A pipette piston, 5.06 mm in diameter, runs through an O-ring at the top of its cylinder. A coil spring keeps that O-ring pressed on a conical seat. We need the ring between spring and O-ring.

Take the cylinder's rim as datum; it is 8.5 mm across. The recess for the O-ring is 6.9 mm in diameter. Under load, the top of the O-ring settles 0.49 mm below the rim. Its cord is 0.8 mm and lies close round the piston. The spring is 7.6 mm outside, of 0.6 mm wire, and pushes with 7.1 N, or 8.2 N when the cylinder is pushed up. All of that force must reach the O-ring, none the rim. The piston strokes 18 mm and mustn't be rubbed or scratched.

Channels are 9 mm apart, and each has its own ring: 160,000 a year. They see grease, and steam at 121 °C.

Spring force should set the seal's squeeze, so the ring must never land on the cylinder. A spigot 0.69 mm long reaches down to the O-ring, which settles 0.49 mm below the rim. The flange above it therefore stays 0.2 mm clear, and the whole 7.1 N goes into the seal.

The spigot is 6.78 mm across in a 6.9 mm recess. That centres the ring, yet it can still follow the O-ring down. The bore is 5.26 mm, which leaves 0.1 mm round the piston: enough not to rub, and too little for the O-ring to squeeze through.

The flange is 8.4 mm across and 0.8 mm thick. It carries the full width of the 7.6 mm spring and leaves 0.6 mm to the next channel's ring.

A collar on top of the flange, round the bore, stands inside the spring and centres it. The spring is 6.4 mm inside, so on a flat flange it can slip 0.67 mm sideways and lie against the 5.06 mm piston, which its wire would scratch. The collar is 1 mm high, 6.2 mm across at its foot and 6 mm at its top, so that the coils don't catch on it. It keeps the wire about 0.5 mm off the piston.

The spring's upper end bears on a flat rail of the housing, where it can slip just as far. We ask the housing's designer for a round pocket there for each spring, 8 mm across and 0.8 mm deep, which leaves 0.47 mm between wire and piston. The rail has to grow downward by that 0.8 mm, so that the pocket's floor lies where the seat is now and the spring still pushes with 7.1 N.

PVDF stands the steam, and it won't mark a polished piston if the two do touch. The ring is injection moulded, with its gate on the outer edge of the flange, away from the sealing face.

The model, in build123d:

```python
"""Cover ring. Z = 0 is the flange's underside, 0.2 mm above the cylinder's rim: the spring presses through the ring on the O-ring alone, which so stays still when the piston reverses."""

from build123d import *

piston_d = 5.06
cup_d = 8.6
gland_d, gland_h, cover_t, cover_gap = 6.9, 1.1, 0.8, 0.2  # the gland's wall stands clear of the seal
seal_room = 0.61
collar_d, collar_h = 6.2, 1  # stands inside the spring and keeps its wire off the piston


def revolved(*corners, arc=360, mode=Mode.ADD):
    """Revolves an outline of (diameter, height) corners about Z; an arc of -180 is the front half."""
    with BuildSketch(Plane.XZ) as outline:
        Polygon(*[(d / 2, z) for d, z in corners], align=None)
    return revolve(outline.sketch, Axis.Z, arc, mode=mode)


bore, outside, spigot = piston_d + 0.2, cup_d - 0.2, seal_room - gland_h - cover_gap
with BuildPart() as ring:
    revolved((bore, spigot), (gland_d - 0.12, spigot), (gland_d - 0.1, 0), (outside, 0), (outside, cover_t),
             (collar_d, cover_t), (collar_d - 0.2, cover_t + collar_h), (bore, cover_t + collar_h))

result = ring.part
```
